- A robot's single arm, which is also its face and a counterweight for balance. It moves with the case of the servo that swings it.
- Datum: middle of the top rear edge; x across, y back, z up.
- The servo's case ends on z = 0, and its shaft axis, which runs fore-aft, is at z = 30.
- One servo ear, 18.5 wide and 7 mm long, lies on y = 0, with holes at x = ±5, z = -4. Ear and bushes are 3 mm thick.
- A pair of stick-on eyes needs a flat front, centred 15 mm below the top.
- Counterweight: at least 20 g, centred at least 90 mm from the shaft.
- The tip may reach 200 mm from the shaft.
- The servo stalls at 0.54 N m. So does the neck's, which turns arm and servo about an upright axis through the shaft's.
- Ten a year, indoors.

A plain stick gives both the weight and the lever. Planed pine of 19 x 19 mm, crosscut to 143 mm, weighs about 26 g at 0.5 g/cm³. Its centre is 30 + 71.5 = 101.5 mm from the shaft, and its tip 173 mm.

The section comes from the fixing, not from bending. It covers the 18.5 mm ear, and its depth lets 16 mm screws, through ear and steel plate, bite 12 mm with wood to spare. The two pilots, 1.4 mm across and 14 mm deep, enter side grain 4 mm below the top.

The worst load is a blocked tip. The servo stalls at 0.54 / 0.173 = 3.1 N there, which twists the ear with 3.1 x 139 = 430 N mm, or 43 N across each screw. The same moment bends the wood by only about 0.4 MPa.

The neck's servo is harder on the fixing. With the arm level and its tip blocked, it pries at the ear fore and aft with the same 430 N mm, against only the 3 mm of ear below the screws. At a lever of about 2 mm that is 215 N: 108 N of pull on each screw, which holds about 380 N, but 215 / (2 x 18.5) = 5.8 MPa on the wood under the ear's last 2 mm, where pine bears about 2.5 MPa across the grain. Straight on the wood, the ear's end would dent the arm and work loose. So a 1 mm galvanised steel plate, 18.5 wide and 19 mm long, lies between ear and wood, flush with the top and held by the same two screws through 2.4 mm holes. It spreads the 215 N over about the top 12 mm of the arm: 215 / (12 x 18.5) = 1.0 MPa. That bends the steel with about 100 MPa, which mild sheet takes without yielding. The pull on the screws stays the same. The servo stays in its place, and the arm sits 1 mm further forward, with only the eyes in front of it. Measured from the arm's datum, the ear therefore lies on y = 1, not on y = 0 as asked; its holes keep their x and z.

The front face is left whole and flat for the eyes.

The part in FreeCAD (millimetres):

```python
"""Arm. Origin in the top edge of the face that takes the ear, on a 1 mm steel plate."""

import FreeCAD as App
import Part
from FreeCAD import Vector

SQUARE = 19
PILOT_D = 1.4
EAR_PILOT_DEPTH = 14
SERVO_L = 40
EAR_PITCH, EAR_ACROSS = 48, 10
EAR_OUT = (EAR_PITCH - SERVO_L) / 2  # from the case's end to its ear holes
ARM_L = 143


def pair(pitch):
    return -pitch / 2, pitch / 2


def pilots(mouths, along, depth):
    return [Part.makeCylinder(PILOT_D / 2, depth, at, along) for at in mouths]


ARM_HOLES = pilots([Vector(x, 0, -EAR_OUT) for x in pair(EAR_ACROSS)], Vector(0, -1, 0), EAR_PILOT_DEPTH)

arm = Part.makeBox(SQUARE, SQUARE, ARM_L, Vector(-SQUARE / 2, -SQUARE, -ARM_L))
arm = arm.cut(ARM_HOLES)

result = arm
Part.show(result)
```
